A CR123A cell lies in a plastic bay in a handheld tool, with one of these contacts at each end. The same part must serve both poles and carry about 0.17 A to a circuit board.

Take the bay's floor as datum. The cell's axis lies 7.7 mm above it, and the positive pole is 5.6 mm across. Between the bay's end wall and the cell there is 3.07 mm. In a knock the cell can shift 0.6 mm either way, and contact must not break. We want at least 1 N on each pole at rest.

At the foot of the end wall, a slot of 1.6 x 1.2 mm leads through the 1.5 mm floor. The board lies 1.5 mm beyond, is 1 mm thick and has a 1.3 mm hole for soldering. The closed housing leaves 16.5 mm above the floor. The cell is changed by hand, sliding in from above. With two in each tool, 4,000 are needed a year.

A gap of 3.07 mm is too short for a useful straight spring, so I fold a leaf back on itself. The back stands against the end wall, turns near the top and sends an 8 mm leaf down to the pole.

The strip is spring stainless 301, 0.2 mm thick and 5 mm wide, laser cut and folded. Nickel plating lets it take solder. The inside bend radius is 0.8 mm, four thicknesses, so that the hard strip does not crack.

Free, the contact stands 4.07 mm from the wall, so the cell presses it by 1 mm. With EI about 617 N mm², leaf and fold give 0.28 + 0.29 mm per newton. The wall can push on the back but not hold it, so above the nose's height the back bows off the wall. Those 7.7 mm give another 0.25 mm per newton. The sum, 0.82 mm per newton, makes about 1.2 N, still above the 1 N wanted. If the cell shifts 0.6 mm away, 0.4 mm of press remains.

The rounded nose touches 7.2 mm above the floor, well inside the pole, and the cell slides past it without catching. The shoulders rest on the floor. A tail 1 mm wide and 5 mm long passes through the board and stands out 1 mm for soldering.

The model, in build123d:

```python
"""Cell contact. A folded leaf, as it stands free. Its back lies on z = 0, its shoulders stand on y = 0, and its tail goes on into the board."""

from math import cos, radians
from build123d import *

DECK_Y = -5.2
CELL_Y = 2.5
CONTACT_T, CONTACT_W, CONTACT_R, CONTACT_LEAN = 0.2, 5, 0.8, 15
CONTACT_LEAF = 8
CONTACT_TIP = 1.5
TAIL_W = 1
TAIL_L = 5
CONTACT_BACK = CELL_Y - DECK_Y - 0.5 + CONTACT_LEAF * cos(radians(CONTACT_LEAN))

bend_r = CONTACT_R + CONTACT_T / 2
with BuildPart() as contact:
    with BuildLine(Plane.YZ) as path:
        back = Line((0, CONTACT_T / 2), (CONTACT_BACK, CONTACT_T / 2))
        fold = JernArc(back @ 1, back % 1, bend_r, 180 - CONTACT_LEAN)
        leaf = Line(fold @ 1, fold @ 1 + (fold % 1) * CONTACT_LEAF)
        nose = JernArc(leaf @ 1, leaf % 1, bend_r, 3 * CONTACT_LEAN)
        Line(nose @ 1, nose @ 1 + (nose % 1) * CONTACT_TIP)
    with BuildSketch(Plane.XZ):
        Rectangle(CONTACT_W, CONTACT_T, align=(Align.CENTER, Align.MIN))
    sweep(path=path.wire())
    Box(TAIL_W, TAIL_L, CONTACT_T, align=(Align.CENTER, Align.MAX, Align.MIN))

result = contact.part
```
